Design the housing for a check valve inside a bellows pump for hot acid. One design must serve both valves: suction, which has its seat in the pump head, and discharge, whose seat you provide.

Datum: the head's face, with + into the bellows.
- Head: pocket threaded M33 x 1.5 to 11.5 mm deep, then 31.5 mm bore to a floor at -14.
- Poppet: 26.7 mm in diameter, with a 45° cone that is 18 mm across at the seat's edge. It needs 38 mm from the floor to your inner end face.
- Spring: 21 mm outside; it rests on that face in the suction valve.
- Liquid passes at your far end through at least 150 mm².
- Room: 38 mm in diameter, and 45 mm above the face.

Pressure inside can exceed that outside by 0.4 MPa, at up to 100 °C. Only virgin fluoropolymer is allowed. There is no access except from the far end. 600 a year.

One turned PTFE piece does both jobs, because its inner end face carries a seat that the suction valve simply does not use.

The bore is 27 mm, 0.3 mm over the poppet. It ends 24 mm above the head's face, 38 mm from the pocket floor. There a 45° cone narrows from 18 to 16 mm, and a 16 mm hole leads on, 201 mm². The ring of face outside the cone supports the spring and stops the suction poppet.

Pressure tries to lift the case out: 33² x π/4 x 0.4 = 342 N. The weakest section is the thread relief, 31 mm outside and 27 mm inside, 182 mm². That is 1.9 MPa, which hot PTFE bears. The thread is cut tight so that it locks.

Above the head the wall is 4.5 mm. The end is 6 mm thick, enough for two blind 4 mm holes for a pin spanner.

The model, in FreeCAD:

```python
"""Valve case."""

import FreeCAD as App
import Part
from FreeCAD import Vector

HEAD_D = 144
BORE = 16
CASE_D = 36
CASE_BORE = 27
CASE_M = 33
CASE_TIP = 6
POCKET_L = 14
POCKET_TAP = 11.5
VALVE_ROOM = 38
SEAT_D = 18
KEY_D, KEY_L, KEY_PITCH = 4, 2.5, 27  # holes for a pin spanner
CASE_ROOF = VALVE_ROOM - POCKET_L
CASE_L = CASE_ROOF + CASE_TIP
CASE_OUTSIDE = [(CASE_M - 2, -POCKET_L), (CASE_M - 2, 1 - POCKET_TAP), (CASE_M, 2 - POCKET_TAP), (CASE_M, 0),
                (CASE_D, 0), (CASE_D, CASE_L - 1), (CASE_D - 2, CASE_L)]
CASE_INSIDE = [(CASE_BORE, -POCKET_L), (CASE_BORE, CASE_ROOF), (SEAT_D, CASE_ROOF), (BORE, CASE_ROOF + 1), (BORE, CASE_L)]
CASE_RELIEF = (CASE_M - 2, -2.5, 0)


def turned(outside, inside):
    """Revolves what lies between two outlines."""
    points = [Vector(d / 2, 0, z) for d, z in outside + inside[::-1]]
    half = Part.Face(Part.makePolygon(points + points[:1]))
    return half.revolve(Vector(0, 0, 0), Vector(0, 0, 1), 360)


def groove(d, z0, z1):
    """An outside groove, down to d."""
    base = Vector(0, 0, z0)
    return Part.makeCylinder(HEAD_D, z1 - z0, base).cut(Part.makeCylinder(d / 2, z1 - z0, base))


def drilled(d, depth):
    """A blind hole toward -z, with the drill's point."""
    hole = Part.makeCylinder(d / 2, depth, Vector(0, 0, -depth))
    point = Part.makeCone(0, d / 2, 0.3 * d, Vector(0, 0, -depth - 0.3 * d))
    return hole.fuse(point)


case = turned(CASE_OUTSIDE, CASE_INSIDE)
case = case.cut(groove(*CASE_RELIEF))
for x in (KEY_PITCH / 2, -KEY_PITCH / 2):
    case = case.cut(drilled(KEY_D, KEY_L).translated(Vector(x, 0, CASE_L)))

result = case.removeSplitter()
Part.show(result)
```
